Needed 6,000 times a year, this cover encloses the coil of a solenoid on a forklift's hydraulic valve and leads the magnetic flux from the yoke at the coil's outer end back to the nose at its foot. The nose has a 34 mm flange and above it a knurled seat, 31.06 mm across and 4 mm long; measured from the flange's upper face, the yoke, a disc 30.8 mm across and 3 mm thick, has its outer face at 59 mm and must be held down there, while a lead grommet that reaches 13.5 mm from the axis stands out of it. The coil is 30.6 mm across, the plunger that the flux works on is 11.8 mm, and the coil's lead is tied to the cover, which sits under the truck's cowl among oil, damp and vibration.

The cover is part of the magnetic circuit, so it has to be steel with enough section. Turned from mild steel tube to 34 mm outside and 31 mm inside, its 1.5 mm wall has π/4 × (34² − 31²) = 153 mm², more than the 109 mm² of the 11.8 mm plunger, so the wall is not the bottleneck for the flux.

The open end presses onto the knurled seat with 0.06 mm of interference and needs no screws. At the other end a lip 1.5 mm thick turns in over the yoke and holds it down. The lip's opening is 27 mm, which just reaches the outer side of the grommet at 13.5 mm from the axis, so the lead comes out freely. The coil has 0.2 mm of room all round.

The outside runs on flush from the nose's flange, and a 3 mm radius rounds the outer end. Paint keeps off rust.

The part in CadQuery (millimetres):

```python
"""Solenoid can. z = 0 is the underside of the nose's flange; the open end stands on the flange's upper face, at z = 5.5."""

import cadquery as cq

CAN_D, CAN_BORE, CAN_L, CAN_LIP, CAN_ROUND = 34, 31, 66, 27, 3
NOSE_FLANGE = 5.5
YOKE_Z = 61.5
YOKE_T = 3

can = (
    cq.Workplane("XY", origin=(0, 0, NOSE_FLANGE))
    .circle(CAN_D / 2)
    .extrude(CAN_L - NOSE_FLANGE)
    .faces(">Z")
    .edges()
    .fillet(CAN_ROUND)
    .faces("<Z")
    .workplane()
    .cboreHole(CAN_LIP, CAN_BORE, YOKE_Z + YOKE_T - NOSE_FLANGE)
)

result = can
```
